Two small solenoids stand one above the other at the back of a valve. This part closes the magnetic path behind both and holds them against their air pressure.

Datum: midway between the coil axes, on the front face of the iron pole plate; x across, y up, z rearward. The pole plate is 20 x 31 and 1.5 thick. The bobbins, 14 across, have their axes at y ±9 and fill z 1.5 to 15.5. Through the part pass core spigots of 2.9 at (0, ±9), insulating posts of 3.2 at (±3.6, ±5), which end at z 17.5, and two 2.2 mm screws at (±4.3, 0), which clamp everything to the valve. Their heads are 1.83 high, and a circuit board lies at z 19.2. The surrounding cover leaves 20.5 x 32.

At 7 bar each solenoid pushes rearward with 33 N, and the O-ring round its nose pushes the pole plate with 25 N more. It is indoors, 5 to 50 °C. Make 70,000 a year.

The magnetic path needs soft iron from the cores round to the pole plate. A U of DC01 steel does that in one piece: pierced, blanked, bent on a multi-slide, then zinc-plated against rust.

It is 20 x 31, like the pole plate, and its legs reach forward 14 mm from the web's inner face to stand on that plate. They are 17 apart inside, which leaves 1.5 mm beside each bobbin.

The sheet is 1.5 thick. The web then ends at z 17, and a 1.83 screw head stays 0.37 below the board. The inside bend radius is one thickness. All holes stay within x ±5.5, and the bends begin at ±7. That leaves one thickness between them, where the usual rule asks for two, so bending may draw the screw and post holes slightly oval, toward the legs. They are clearance holes; gauge them on the first bent parts with pins of 2.2 and 3.2.

The holes are 3.1 for the spigots, 3.6 for the posts and 2.4 for the screws, with at least 2 mm between them. At the screws the bending moment is (33 + 25) x 9 = 520 N mm. The web alone would see about 90 MPa, and the legs stiffen it.

The model, in build123d:

```python
"""Yoke. Here z = 0 is the web's inner face, which lies at z 15.5 from the datum."""

from math import radians, tan
from build123d import *

PILOT_OFF = 9
IRON_T, IRON_W, IRON_H, PILOT_SCREW_X = 1.5, 20, 31, 4.3
COIL_L = 12
FLANGE_T = 1
YOKE_Z = IRON_T + COIL_L + 2 * FLANGE_T
POSTS = [(-3.6, 4), (3.6, 4)]
POST_D = 3.2
CORE_SPIGOT = 2.9
Z = Vector(0, 0, 1)
ADD = Mode.ADD
CUT = Mode.SUBTRACT


def corners(points, r=0):
    """Corners (u, v, radius) of an outline."""
    if len(points) == 2:
        (a, b), (c, d) = points
        points = [(a, b), (c, b), (c, d), (a, d)]
    return [(*p, r)[:3] for p in points]


def prism(plane, points, depth, angle=0, r=0, mode=CUT):
    """An outline drawn out along the plane's normal, narrowing by the draft angle."""
    points = corners(points, r)
    with BuildSketch() as outline:
        Polygon(*[p[:2] for p in points], align=None)
        for u, v, radius in points:
            if radius:
                fillet(outline.vertices().sort_by_distance((u, v, 0))[0], radius)
    way = plane.z_dir * (1 if depth > 0 else -1)
    solid = Solid.extrude((plane * outline.sketch).face(), way * abs(depth))
    if angle:
        solid = solid.draft([f for f in solid.faces() if abs(f.normal_at().dot(way)) < 0.5], Plane(plane.origin, z_dir=way), angle)
    add(solid, mode=mode)


def turned(profile, at=(0, 0, 0), way=Z, mode=ADD):
    """A profile of (diameter, height) revolved about an axis."""
    face = Face(Wire.make_polygon([(d / 2, 0, h) for d, h in profile]))
    add(Plane(at, z_dir=way) * Solid.revolve(face, 360, Axis.Z), mode=mode)


def pin(at, way, d, length, angle=0, mode=CUT):
    """A round hole or boss, narrowing by the draft angle."""
    turned([(0, 0), (d, 0), (d - 2 * length * tan(radians(angle)), length), (0, length)], at, way, mode)


SCREW_HOLES = [(s * PILOT_SCREW_X, 0, 2.4) for s in (-1, 1)]
COIL_PINS = [(x, s * (y - PILOT_OFF)) for s in (-1, 1) for x, y in POSTS]
YOKE_HOLES = SCREW_HOLES + [(0, s * PILOT_OFF, CORE_SPIGOT + 0.2) for s in (-1, 1)] + [(x, y, POST_D + 0.4) for x, y in COIL_PINS]

a, b, leg = IRON_W / 2, IRON_W / 2 - IRON_T, IRON_T - YOKE_Z
with BuildPart() as p:
    prism(Plane.XZ.offset(-IRON_H / 2), [(-a, leg), (-b, leg), (-b, 0, IRON_T), (b, 0, IRON_T), (b, leg), (a, leg),
                                         (a, IRON_T, 2 * IRON_T), (-a, IRON_T, 2 * IRON_T)], IRON_H, mode=ADD)
    for x, y, d in YOKE_HOLES:
        pin((x, y, 0), Z, d, IRON_T)

result = p.part
```
